Between a motor's front housing and the terminal box on top of it we need a seal, which must also keep the winding leads off the metal edges.

The datum is the centre of the lead pattern; "front" is toward the shaft end. Six leads of 7 mm rise at 32 mm spacing along the motor, in two rows 70 mm apart. Two pairs of 1.5 mm sensor wires rise in one of those rows, 20 and 12 mm in front of the datum. The housing's window is 78 x 84 mm. Four M6 screws clamp the box at 78 x 100 mm.

The housing's top ends 48 mm behind the datum. The box's underside is 136.7 mm wide, starts 80.4 mm in front and overhangs the housing at the rear. The gap between them is 0.8 mm. Expect warm air and traces of oil. One per motor, 400 a year.

One flat piece can seal the joint and hold the leads, if it spans the window instead of only framing it. I cut it from 1 mm nitrile sheet, which stands oil, on a steel-rule die. In the 0.8 mm gap it is squeezed by a fifth.

Six 7 mm holes fit the leads without play, so each is held in rubber and cannot rub on the window's edge. Each sensor pair shares a 3.5 mm hole, placed between the larger ones. The screw holes are 6.6 mm.

The outline is 127 x 135 mm. It begins 79 mm in front of the datum and stops at the housing's rear edge, since behind that there is nothing to press against. At the front and sides it lies about 1 mm inside the box, so no rubber shows.

The part in OpenSCAD (millimetres):

```openscad
// Box gasket.

$fn = 96;

clearance_m6 = 6.6;
gasket_t = 1;
front_l = 140;
box_x = 114;
box_l = 208;
box_w = 140;
box_r = 5;
board_x = 92;
stud_pitch = 32;
box_screws = [78, 100];
lead_y = 35;
coil_lead_d = 7;
sensor_lead_d = 1.5;
sensor_holes = [-20, -12];

start = box_x - box_l / 2 + 3;
end = front_l;

module rounded_rectangle(size, r) {
    offset(r = r)
        square([size[0] - 2 * r, size[1] - 2 * r], center = true);
}

module corners(size) {
    for (i = [-1, 1], j = [-1, 1])
        translate([i * size[0] / 2, j * size[1] / 2])
            children();
}

linear_extrude(height = gasket_t)
    difference() {
        translate([(start + end) / 2 - board_x, 0])
            rounded_rectangle([end - start, box_w - 5], box_r);

        for (i = [-1, 0, 1], j = [-1, 1])
            translate([i * stud_pitch, j * lead_y])
                circle(d = coil_lead_d);

        for (x = sensor_holes)
            translate([x, lead_y])
                circle(r = sensor_lead_d + 0.25);

        corners(box_screws)
            circle(d = clearance_m6);
    }
```
